Twelve loose stator teeth have to stay closed as a ring while they are carried to the motor housing and lowered in. One piece on each end of the ring does this and then remains in the motor.

- Teeth: twelve at 30°. Each end face has a 1.5 mm hole at radius 37.9 mm from the motor's axis, all at the same angle to their teeth.
- Inside: the teeth's insulating caps reach out to 74 mm diameter and stand 10 mm or more above the end face.
- Outside: the front piece passes into a 78 mm bore.
- The same piece serves both ends.
- Heat: housing at 180 °C during insertion, then up to 130 °C in resin for life.
- It lies close to the winding, so it must insulate.
- 40,000 a year.

Only a narrow band is free, between the caps at 74 mm and the bore at 78 mm. The ring fills it from 74.2 to 77.5 mm, which leaves 0.1 mm a side inside and 0.25 mm outside. That makes it just 1.65 mm wide, so it gets its stiffness from a height of 4 mm.

Twelve pegs, 4 mm long, taper from 1.54 mm at the root to 1.2 mm at the tip. They find their 1.5 mm holes easily, and the last half millimetre of each wedges tight as the ring is pressed home. With a root of 1.46 mm they would still be 0.04 mm loose there, and the front piece, which hangs under the teeth on the way into the housing, could drop off. Evenly spaced at 30°, they fit either end of the stator when the ring is turned over.

PPS-GF40 insulates, bears the hot housing and stays stiff at 130 °C. It is injection-moulded and parted at the foot of the pegs, so ring and pegs draw in opposite directions without slides.

The model, in FreeCAD:

```python
"""Retaining ring."""

import FreeCAD as App
import Part
from FreeCAD import Vector

TEETH = 12
PEG_AT = 37.9
PEG_HOLE = 1.5
PEG_L = 4
RING_ID, RING_OD, RING_T = 74.2, 77.5, 4

ring = Part.makeCone(RING_OD / 2, RING_OD / 2 - 0.05, RING_T)
ring = ring.cut(Part.makeCone(RING_ID / 2, RING_ID / 2 + 0.05, RING_T))

peg = Part.makeCone(PEG_HOLE / 2 - 0.15, PEG_HOLE / 2 + 0.02, PEG_L,
                    Vector(PEG_AT, 0, -PEG_L))  # wedges tight at its root
pegs = [peg.rotated(Vector(0, 0, 0), Vector(0, 0, 1), i * 360 / TEETH)
        for i in range(TEETH)]
ring = ring.multiFuse(pegs).removeSplitter()

result = ring
Part.show(result)
```
